Job: carry the side rail and deck edge of a 5 t cart from its main beam. Eight per cart, 480 a year.

Positions are across from the cart's middle, and heights from the floor. The beam's outer face is at 650, from 85 to 465 high. Its top flange, 25 thick, reaches out to 720 above that. The deck's underside is at 490. The rail is a rolled channel 150 x 75 x 8, open inward, from 905 to 980 across and 340 to 490 high. Panel lugs hang under it between 962 and 972.

Switch carriers are welded to the side of your part, between 870 and 900 across and 195 to 335 high. On the two outriggers next to the drive wheels, the plate that carries the outer wheel bearing is welded to the other side, between 870 and 890 across and 185 to 490 high. It pushes up with about 5 kN. Cables pass through grommets for holes of 80 at 800 / 390, and of 40 at 935 / 392.

Worst load: a lifting eye on the rail pulls 14 kN upward at 1025. Keep 60 clear of the floor.

One plate on edge can reach beam, deck, rail and switch carriers at once, so the outrigger is a single plasma-cut piece of 20 mm S355, welded in and painted with the frame.

Its outer end is a tongue that reaches into the channel up to the channel's web. The tongue is 126 high, 4 mm clear of each channel flange, and its tips are cut back 12 mm for the rolled root radius. Its weakest section is through the smaller cable hole. There the eye's pull gives 14 kN x 90 mm x 74 mm / 2.6 million mm⁴ = 36 MPa, even if one outrigger takes it all.

Below the rail the plate runs on to 962, where the panel lugs pass in front of it, and down to 85. That gives the switch carriers a face to weld to. The upper edge steps round the beam's flange and then meets the deck. Corners at the beam are cut off by 20 mm for its long welds. Two holes take the grommets.

The model, in FreeCAD:

```python
"""Outrigger. Carries the side rail from a main beam; x is across the cart, y the height above the floor."""

import FreeCAD as App
import Part
from FreeCAD import Vector

DECK_H = 500
DECK_T = 10
UNDER = DECK_H - DECK_T
FRAME_X = 980
CLEARANCE = 60
RAIL_H, RAIL_W, RAIL_T = 150, 75, 8  # height, width and thickness of the rail's channel
RAIL_Z = UNDER - RAIL_H
LUG_T = 10
WEB_T = 20
FLANGE_T = 25
BEAM_X = 550
BEAM_W = 200
TOP_FLANGE_W = 340
BEAM_OUT = BEAM_X + BEAM_W / 2
WEB_LOW, WEB_TOP = CLEARANCE + FLANGE_T, UNDER - FLANGE_T
TONGUE_LOW, TONGUE_TOP = RAIL_Z + RAIL_T + 4, UNDER - RAIL_T - 4  # ends that reach into the channels
ROOT_SNIPE = 12  # their corners clear a rolled channel's root radius
SNIPE = 20
CONDUIT_Z = 390
WAY_D = 80
WAY_X = 800
RAIL_WAY_D = 40
RAIL_WAY = (935, 392)


def holes(points, d):
    """Round holes through the plate, as a list of cylinders to cut."""
    return [Part.makeCylinder(d / 2, WEB_T + 2, Vector(x, y, -1)) for x, y in points]


flange, edge, tip = BEAM_X + TOP_FLANGE_W / 2 + SNIPE / 2, FRAME_X - RAIL_W, FRAME_X - RAIL_T
foot, notch = tip - LUG_T, RAIL_Z - SNIPE
outline = [
    (BEAM_OUT, WEB_LOW + SNIPE), (BEAM_OUT + SNIPE, WEB_LOW), (foot, WEB_LOW), (foot, notch), (edge, notch), (edge, TONGUE_LOW),
    (tip - ROOT_SNIPE, TONGUE_LOW), (tip, TONGUE_LOW + ROOT_SNIPE), (tip, TONGUE_TOP - ROOT_SNIPE), (tip - ROOT_SNIPE, TONGUE_TOP),
    (edge, TONGUE_TOP), (edge, UNDER), (flange, UNDER), (flange, WEB_TOP), (BEAM_OUT + SNIPE, WEB_TOP), (BEAM_OUT, WEB_TOP - SNIPE),
]
wire = Part.makePolygon([Vector(x, y, 0) for x, y in outline + outline[:1]])
plate = Part.Face(wire).extrude(Vector(0, 0, WEB_T))
plate = plate.cut(holes([(WAY_X, CONDUIT_Z)], WAY_D) + holes([RAIL_WAY], RAIL_WAY_D))

result = plate
Part.show(result)
```
